The lower end of a 5.8 GHz transmitter needs a cover for its antenna. Distances run away from the body's end face and out from the unit's axis.

- Body's end: 27.3 x 26.1 mm, a rounded square. Spigots at its corners, 1.4 mm in from its outline, project 1 mm. Two 3.6 mm bosses, 9.5 mm to front and back, also project 1 mm and have pilots for 1.7 x 5 mm tapping screws (heads 3.2 x 1.4 mm).
- Antenna, 3.4 mm forward: a 4 mm sleeve from 1 to 11 mm, then a thin wire to 21.5 mm. The sleeve needs support in a fall.
- Two status lights at the front, ±6.55 mm across and 1.85 mm down; their lenses are 1.9 x 1.8 mm.
- Circuit board, 4 to 5 mm forward: it projects 2.1 mm, and its edge, 8.5 mm to the left, is pushed left by a charging plug and needs backing.
- Knock: 50 N sideways, 20 mm down.
- It should look like the satin nickel head, yet pass radio waves.
- 50,000 a year.

Radio rules out metal and metallic finishes, so this is moulded ABS with a satin paint that holds no metal.

A shallow band carries on the body's outline, and a slimmer sleeve and rounded tip enclose the antenna, with walls of mostly 1.2 to 1.5 mm. The step between them gives a ledge for the screws: their heads sink into counterbores under the band, out of sight in normal use.

The knock tips the cover about the body's far edge. With 50 x 20 = 1000 N·mm and the far screw 22.6 mm from that edge, it pulls with about 44 N. Over 4 mm of thread in the boss that is about 2 MPa of shear, which ABS holds.

Inside, a U-shaped guide surrounds the end of the antenna's sleeve with about 0.4 mm of play, so a fall doesn't bend the cable. A small block stands 0.25 mm from the board's edge and takes the plug's push. Two pockets at the front receive the lenses. They need a slide in the mould; everything else draws straight.

The part in FreeCAD (millimetres):

```python
"""Antenna cover, drawn tip down: z = 0 is its tip, the body's end face is at z = BODY_Z, and the front is toward -y."""

from math import atan2, cos, pi, radians, sin, sqrt, tan

import FreeCAD as App
import Part
from FreeCAD import Vector

BAND_Z = 21.3
BODY_Z = 24.7
SEAM_Z = 78.5
HALF_W, TAPER, BELLY = 15, 0.011, 0.00026  # the body's half width at SEAM_Z, and how it falls away below
HALF_D, DEPTH_DRAFT = 14, 1
FULL = 4.5  # exponent of the rounded-square section
FIT = 0.05
DRAFT = 0.8
CLEAR_D = 1.9
BAND_HALF_W, BAND_HALF_D, COVER_WALL = 12.7, 12.2, 1.2
COVER_UPPER = [(9.5, 7.95, 6.9, 2.4), (16, 8.5, 7.35, 2.4), (BAND_Z, 8.8, 7.6, 2.4)]
TIP_R, TIP_L, TIP_DRAFT, TIP_CROWN, TIP_CORNER = 6.6, 14, 3.7, 1.6, 4
COVER_ROOM = [(12, 4.6, 4.3, 2.2), (13.6, 6.8, 5.8, 2.3), (23, 7.7, 6.5, 2.4)]
STEP_X, STEP_Z, STEP_DIP = 6.2, 12.1, 10.3
STATUS_X, STATUS_Z, STATUS = 6.55, 22.85, (2, 1.9, 0.55)
COVER_SCREW_Y = 9.5
COVER_HEAD = (3.2, 1.4)
COVER_SEAT_Z = 22.7
SPIGOT_L = 1
GUIDE_Z, GUIDE_W, GUIDE_T, BOARD_STOP_X = 16.5, 4.8, 0.9, -8.75
BOARD_BACK = 4
COAX_D = 1.2


def slope(degrees):
    return tan(radians(degrees))


def half_sizes(z, wall=0):
    drop = SEAM_Z - z
    return HALF_W - TAPER * drop - BELLY * drop**2 - wall, HALF_D - slope(DEPTH_DRAFT) * drop - wall


def section(z, a, b, n, count=40):
    """A rounded square at height z: n = 2 is an ellipse."""
    turns = [2 * pi * k / count for k in range(count)]
    reach = [(abs(sin(t)) ** n + abs(cos(t)) ** n) ** (-1 / n) for t in turns]
    points = [Vector(a * r * sin(t), b * r * cos(t), z) for r, t in zip(reach, turns)]
    curve = Part.BSplineCurve()
    curve.interpolate(Points=points, PeriodicFlag=True, Parameters=[float(k) for k in range(count + 1)])
    return Part.Wire([curve.toShape()])


def lofted(rows, ruled=False):
    return Part.makeLoft([section(*row) for row in rows], True, ruled, False, 8)


def block(x0, x1, y0, y1, z0, z1, draft=0):
    """A box from z0 up to z1 that narrows toward z1 by its draft."""
    x0, x1 = sorted((x0, x1))
    y0, y1 = sorted((y0, y1))

    def outline(z, inset):
        corners = [
            Vector(x0 + inset, y0 + inset, z),
            Vector(x1 - inset, y0 + inset, z),
            Vector(x1 - inset, y1 - inset, z),
            Vector(x0 + inset, y1 - inset, z),
        ]
        return Part.makePolygon(corners + corners[:1])

    return Part.makeLoft([outline(z0, 0), outline(z1, (z1 - z0) * slope(draft))], True, True)


def band_room():
    """The inside of the cover's band, which the body's spigot enters."""
    return lofted([
        (BAND_Z + COVER_WALL, BAND_HALF_W - 1, BAND_HALF_D - 1, FULL),
        (BODY_Z, *half_sizes(BODY_Z, 1.3), FULL),
    ])


def status_pockets():
    pockets = []
    for x in (-STATUS_X, STATUS_X):
        corner = Vector(x - STATUS[0] / 2, -15.6, STATUS_Z - STATUS[1] / 2)
        pocket = Part.makeBox(STATUS[0], 5, STATUS[1], corner)
        pockets.append(pocket.makeFillet(STATUS[2], [e for e in pocket.Edges if e.BoundBox.YLength > 4]))
    return pockets


def cover_tip(wall=0):
    rim = (TIP_R - wall - slope(TIP_DRAFT) * (TIP_L - TIP_CROWN), TIP_CROWN + 0.8 * wall)
    corner = TIP_CORNER - wall
    # the crown is an arc centred on the axis
    rise = rim[1] - wall
    crown_r = (rim[0] ** 2 + rise**2) / (2 * rise)
    crown_y = wall + crown_r
    # the corner's arc touches the crown and the leaning side
    lean = atan2(TIP_R - wall - rim[0], TIP_L - rim[1])
    along = -rim[0] * sin(lean) + (crown_y - rim[1]) * cos(lean)
    across = rim[0] * cos(lean) + (crown_y - rim[1]) * sin(lean)
    up = along - sqrt((crown_r - corner) ** 2 - (across - corner) ** 2)
    side = Vector(rim[0] + up * sin(lean), 0, rim[1] + up * cos(lean))
    centre = (side.x - corner * cos(lean), side.z + corner * sin(lean))
    start = atan2(centre[0], crown_y - centre[1])
    middle = (start + pi / 2 - lean) / 2

    def on_crown(angle):
        return Vector(crown_r * sin(angle), 0, crown_y - crown_r * cos(angle))

    on_corner = Vector(centre[0] + corner * sin(middle), 0, centre[1] - corner * cos(middle))
    bottom = Vector(0, 0, wall)
    sides = Part.makePolygon([side, Vector(TIP_R - wall, 0, TIP_L), Vector(0, 0, TIP_L), bottom])
    profile = Part.Wire([
        Part.Arc(bottom, on_crown(start / 2), on_crown(start)).toShape(),
        Part.Arc(on_crown(start), on_corner, side).toShape(),
        *sides.Edges,
    ])
    return Part.Face(profile).revolve(Vector(0, 0, 0), Vector(0, 0, 1), 360)


def slot(width, z):
    r = width / 2
    y = COAX_D / 2 - BOARD_BACK - 3
    y0, y1 = y - 3, y + 3
    return Part.Wire([
        Part.LineSegment(Vector(r, y0, z), Vector(r, y1, z)).toShape(),
        Part.Arc(Vector(r, y1, z), Vector(0, y1 + r, z), Vector(-r, y1, z)).toShape(),
        Part.LineSegment(Vector(-r, y1, z), Vector(-r, y0, z)).toShape(),
        Part.Arc(Vector(-r, y0, z), Vector(0, y0 - r, z), Vector(r, y0, z)).toShape(),
    ])


def guide_slot(width, foot_width):
    """A slot-shaped column from the ground, foot_width wide, to GUIDE_Z, width wide."""
    return Part.makeLoft([slot(foot_width, 0), slot(width, GUIDE_Z)], True, True)


floor = BAND_Z + COVER_WALL
top = half_sizes(BODY_Z)
band = lofted([(BAND_Z, BAND_HALF_W, BAND_HALF_D, FULL), (BODY_Z, *top, FULL)])
band = band.makeFillet(0.6, [e for e in band.Edges if e.BoundBox.ZMax < BAND_Z + 0.1])

# its lower edge dips across the front and the back
curve = Part.BSplineCurve()
curve.interpolate(
    Points=[
        Vector(0, -10, STEP_DIP),
        Vector(STEP_X - 1.6, -10, STEP_Z - 0.7),
        Vector(STEP_X + 0.5, -10, STEP_Z),
        Vector(9, -10, STEP_Z - 0.4),
    ],
    InitialTangent=Vector(1, 0, 0),
    FinalTangent=Vector(1, 0, -0.2),
)
dip = curve.toShape()
below = Part.makePolygon([
    Vector(9, -10, STEP_Z - 0.4),
    Vector(9, -10, 5),
    Vector(-9, -10, 5),
    Vector(-9, -10, STEP_Z - 0.4),
])
outline = Part.Wire([dip, *below.Edges, dip.mirror(Vector(0, 0, 0), Vector(1, 0, 0))])
step = Part.Face(outline).extrude(Vector(0, 20, 0))
sleeve = lofted(COVER_UPPER).cut(step)

# steadies the antenna's sleeve in a fall
spread = 2 * GUIDE_Z * slope(0.55)
guide_outer_w = GUIDE_W + 2 * GUIDE_T
guide = guide_slot(guide_outer_w, guide_outer_w + spread).cut(guide_slot(GUIDE_W, GUIDE_W - spread))

room = cover_tip(COVER_WALL).fuse(lofted(COVER_ROOM, ruled=True)).cut(guide)

cover = band.fuse(sleeve).fuse(cover_tip()).cut(room).cut(band_room())
for side in (-1, 1):  # seats under the body's bosses
    cover = cover.fuse(
        block(-2.8, 2.8, side * (COVER_SCREW_Y - 2.7), side * 11.9, floor, BODY_Z - SPIGOT_L, DRAFT)
    )
for y in (-COVER_SCREW_Y, COVER_SCREW_Y):
    foot = Vector(0, y, BAND_Z)
    cover = cover.cut(Part.makeCylinder((COVER_HEAD[0] + 0.3) / 2, COVER_SEAT_Z - BAND_Z, foot))
    cover = cover.cut(Part.makeCylinder(CLEAR_D / 2 + FIT, 3, foot))
# backs the board against a plug's push
cover = cover.fuse(block(BOARD_STOP_X - 1.3, BOARD_STOP_X, -6, -3, floor, BODY_Z - 0.2, DRAFT))
for pocket in status_pockets():
    cover = cover.cut(pocket)

result = cover.removeSplitter()
Part.show(result)
```
